Design the pinion on the motor that rolls a robot's forearm wrist.

The motor's shaft is 14 mm across and ends 30 mm from the flange face. Its key is 5 mm wide, stands 2 mm out of the shaft and runs from 7 to 29.5 mm. The pinion drives a wheel of 63 teeth, module 1.25, 20° pressure angle, at a centre distance of 62.5 mm. The wheel's teeth lie between 13.5 and 22.5 mm from the flange face. Motor and pinion go in together through the motor's 50 mm register hole. Ahead of the flange there are 76 mm of free depth.

Torque is 1.3 N m rated and 3.9 N m at peak, at up to 4,500 rpm, both ways, in a closed grease room. The pinion must not creep along the shaft. We build 400 robots a year, with one pinion in each.

The centre distance gives 2 x 62.5 / 1.25 - 63 = 37 teeth. Their tips measure 1.25 x 39 = 48.75 mm, so the pinion just passes the 50 mm register.

At peak the teeth carry 3.9 / 0.0231 = 169 N, which is little. Wear at 11 m/s on the pitch circle decides, so I take 16MnCr5, turned, hobbed and case-hardened.

The teeth are 10 mm wide and overlap the wheel's 9 mm by 0.5 mm at each end, which absorbs axial error. A hub 26 mm across brings the length to 20 mm; 17 mm of that sits on the shaft. The bore is 14 H7 with a 5 mm keyway, which carries the torque. An M4 set screw in the hub, opposite the keyway, only stops the pinion from creeping. It sits clear of the teeth, 14 mm from the pinion's toothed end, where a key still reaches it on the bench.

The part in build123d (millimetres):

```python
"""J4 pinion, on the motor that rolls the wrist. z = 0 is its toothed end, 13 mm ahead of the motor's flange face; z points away from the motor."""

import math
from functools import cache
from typing import NamedTuple
from build123d import *

X = Vector(1, 0, 0)
Y = Vector(0, 1, 0)
LEAD = 0.5  # lead-in chamfer
PITCH = {3: 0.5, 4: 0.7, 5: 0.8, 6: 1, 8: 1.25, 10: 1.5, 12: 1.75, 16: 2}
TAP_DRILL = {3: 2.5, 4: 3.3, 5: 4.2, 6: 5, 8: 6.8, 10: 8.5, 12: 10.2, 16: 14}
POINT = math.tan(math.radians(20)) / 2  # length of a 140 degree drill point for each mm of diameter


def seat(origin, way, across=None):
    """A place whose z points along way."""
    return Plane(origin, across or (Y if abs(way.X) > 0.9 else X), way).location


def moved(place, point):
    return (place * Pos(point)).position


def polar(radius, angle):
    return radius * math.cos(math.radians(angle)), radius * math.sin(math.radians(angle))


def circle_of(diameter, count, start=0):
    return [polar(diameter / 2, start + 360 * k / count) for k in range(count)]


class Holes(NamedTuple):
    """Like holes in one face, whose z points out of the metal."""
    face: Location
    points: list
    d: float
    depth: float
    kind: str = "drill"  # "tap", "ream" or "flat" (a flat bottom)
    through: bool = True
    sink: tuple = None  # diameter and depth of a counterbore
    fine: float = None  # the pitch of a fine or pipe thread
    spare: float = 1  # how much deeper the drill goes than the reamer

    def seen_from(self, place):
        return self._replace(face=place.inverse() * self.face)

    @property
    def pitch(self):
        return self.fine or PITCH.get(self.d, 1)

    @property
    def drilled(self):
        """How deep the drill's full diameter goes."""
        return self.depth + (0 if self.through else {"tap": 2 * self.pitch, "ream": self.spare}.get(self.kind, 0))

    @property
    def core(self):
        return round(self.d - self.fine, 1) if self.fine else TAP_DRILL[self.d] if self.kind == "tap" else round(self.d - 0.2, 1) if self.kind == "ream" else self.d

    def threads(self):
        return [{"male": False, "d": self.d, "pitch": self.pitch, "from": list(moved(self.face, (x, y, 0))), "to": list(moved(self.face, (x, y, -self.depth)))} for x, y in self.points]


def chamfered(points):
    """A turned outline of (diameter, z) or (diameter, z, chamfer), with its chamfers written out."""
    out = []
    for before, p, after in zip([points[-1], *points], points, [*points[1:], points[0]]):
        for other in (before, after) if len(p) > 2 else (None,):
            share = p[2] / math.hypot((other[0] - p[0]) / 2, other[1] - p[1]) if other else 0
            out.append((p[0] + (other[0] - p[0]) * share, p[1] + (other[1] - p[1]) * share) if other else p)
    return out


def turned(points):
    """The solid of a turned outline, about z."""
    with BuildPart(mode=Mode.PRIVATE) as part:
        with BuildSketch(Plane.XZ):
            Polygon(*[(d / 2, z) for d, z in chamfered(points)], align=None)
        revolve(axis=Axis.Z)
    return part.part


def drill(*groups):
    """Cuts these holes into the part that is being built."""
    for h in groups:
        shape = [(0, 0), (h.sink[0], 0), (h.sink[0], -h.sink[1]), (h.d, -h.sink[1])] if h.sink else [(0, 0), (h.d + 0.6, 0), (h.d, -0.3)] if h.kind == "ream" else [(0, 0), (h.d, 0)]
        shape += [(h.d, -h.depth)]
        if h.through or h.kind == "flat":
            shape += [(0, -h.depth)]
        else:
            shape += [(h.core, -h.depth), (h.core, -h.drilled)] * (h.core < h.d) + [(0, -h.drilled - POINT * h.core)]
        cutter = turned(shape)
        with Locations(*[h.face * Pos(x, y) for x, y in h.points]):
            add(cutter, mode=Mode.SUBTRACT)


def key_way(d, key, start, end):
    """DIN 6885 hub groove on +x; key is (width, how far it stands out of the shaft)."""
    with Locations((0, 0, start)):
        Box(d / 2 + key[1] + 0.3, key[0], end - start, align=(Align.MIN, Align.CENTER, Align.MIN), mode=Mode.SUBTRACT)


def set_hole(outside, inside, z, size, side=1):
    """The radial thread of a hub, on its +x or -x side."""
    return Holes(seat((side * outside / 2, 0, z), side * X), [(0, 0)], size, (outside - inside) / 2 + 1, "tap")


def involute(module, teeth, backlash, steps=5):
    """(radius, half the tooth's angle in radians) up one flank, from root to tip."""
    pitch, pressure = module * teeth / 2, math.radians(20)
    base, root, tip = pitch * math.cos(pressure), pitch - 1.25 * module, pitch + module
    inv = lambda a: math.tan(a) - a
    half = lambda r: (math.pi * module / 2 - backlash) / (2 * pitch) + inv(pressure) - inv(math.acos(min(base / r, 1)))
    start = max(base, root)
    return [(root, half(start))] * (root < base) + [(r, half(r)) for r in (start + (tip - start) * (k / (steps - 1)) ** 1.4 for k in range(steps))]


BACKLASH = 0.08


@cache
def spur_face(module, teeth):
    """A spur gear's outline, with a tooth on +x."""
    flank, step = involute(module, teeth, BACKLASH), 2 * math.pi / teeth
    at = lambda r, a: (r * math.cos(a), r * math.sin(a), 0)
    edges = []
    for k in range(teeth):
        up, down = [at(r, k * step - a) for r, a in flank], [at(r, k * step + a) for r, a in flank[::-1]]
        edges += [Edge.make_line(*up[:2])] * (len(up) > 5) + [Edge.make_three_point_arc(up[-5], up[-3], up[-1]), Edge.make_line(up[-1], down[0]), Edge.make_three_point_arc(down[0], down[2], down[4])]
        edges += [Edge.make_line(*down[-2:])] * (len(up) > 5) + [Edge.make_line(down[-1], at(flank[0][0], (k + 1) * step - flank[0][1]))]
    return Face(Wire(edges))


KEYS = {10: (3, 1.2), 14: (5, 2), 17: (5, 2), 19: (6, 2.5), 22: (8, 3), 25: (8, 3)}  # width, stand-out
HUB = {10: 20, 14: 26, 17: 30}  # of gears, pulleys and collars, by their bore


class Plug(NamedTuple):
    """A circular plug on z = 0. Its cable leaves at the height end: straight on, or along +x from an angled one."""
    d: int
    thread: int
    amps: int
    end: int
    angled: bool

    @property
    def long(self):
        return round(0.4 * self.d)

    @property
    def outlet(self):
        return seat((self.d, 0, self.end), X) if self.angled else Pos(0, 0, self.end)


WRIST_POWER = Plug(20, 17, 14, 21, True)
SMALL_SIGNAL = Plug(15, 12, 2, 16, True)


class Servo(NamedTuple):
    side: int
    spigot: int
    circle: int
    screw: int
    flange: int
    shaft: int
    reach: int
    length: int
    plugs: tuple
    grams: int
    name: str

    @property
    def holes(self):
        return circle_of(self.circle, 4, 45)

    @property
    def pilot(self):
        return 5 if self.side > 60 else 3

    @property
    def levels(self):
        """Where the winding, the frame and the brake end."""
        return [-round(f * self.length) for f in (0.55, 0.62, 0.8)]

    @property
    def sockets(self):
        """For power and brake, then for the encoder."""
        return [seat((self.side / 2 + 3, 0, -round(f * self.length)), X) for f in (0.52, 0.88)]


WRIST_SERVO = Servo(60, 50, 70, 5, 6, 14, 30, 135, (WRIST_POWER, SMALL_SIGNAL), 1800, "AC servo motor 400 W, 1.3 N m, 3000 rpm, with 24 V brake 1.5 N m and 17-bit absolute encoder")


def tip_d(module, teeth):
    return module * (teeth + 2)


def toothed(profile, module, teeth, face):
    """A turned blank, hobbed from z = 0 to face."""
    with BuildPart(mode=Mode.PRIVATE) as gear:
        add(turned(profile))
        with BuildSketch():
            Circle(tip_d(module, teeth))
            add(spur_face(module, teeth), mode=Mode.SUBTRACT)
        extrude(amount=face, mode=Mode.SUBTRACT)
    return gear.part


J4_MODULE = 1.25
J4_TEETH = (37, 63)
J4_FACE = 10
J4_PINION_LONG = 20
J4_PINION_SET = 14
J4_PINION_PROFILE = [(14, 0, 0.4), (tip_d(J4_MODULE, J4_TEETH[0]), 0, 0.4), (tip_d(J4_MODULE, J4_TEETH[0]), J4_FACE, 0.4), (HUB[14], J4_FACE), (HUB[14], J4_PINION_LONG, LEAD), (14, J4_PINION_LONG, 0.4)]
J4_PINION_HOLE = set_hole(HUB[14], WRIST_SERVO.shaft, J4_PINION_SET, 4, -1)

with BuildPart() as pinion:
    add(toothed(J4_PINION_PROFILE, J4_MODULE, J4_TEETH[0], J4_FACE))
    key_way(14, KEYS[14], 0, J4_PINION_LONG)
    drill(J4_PINION_HOLE)

result = pinion.part
```
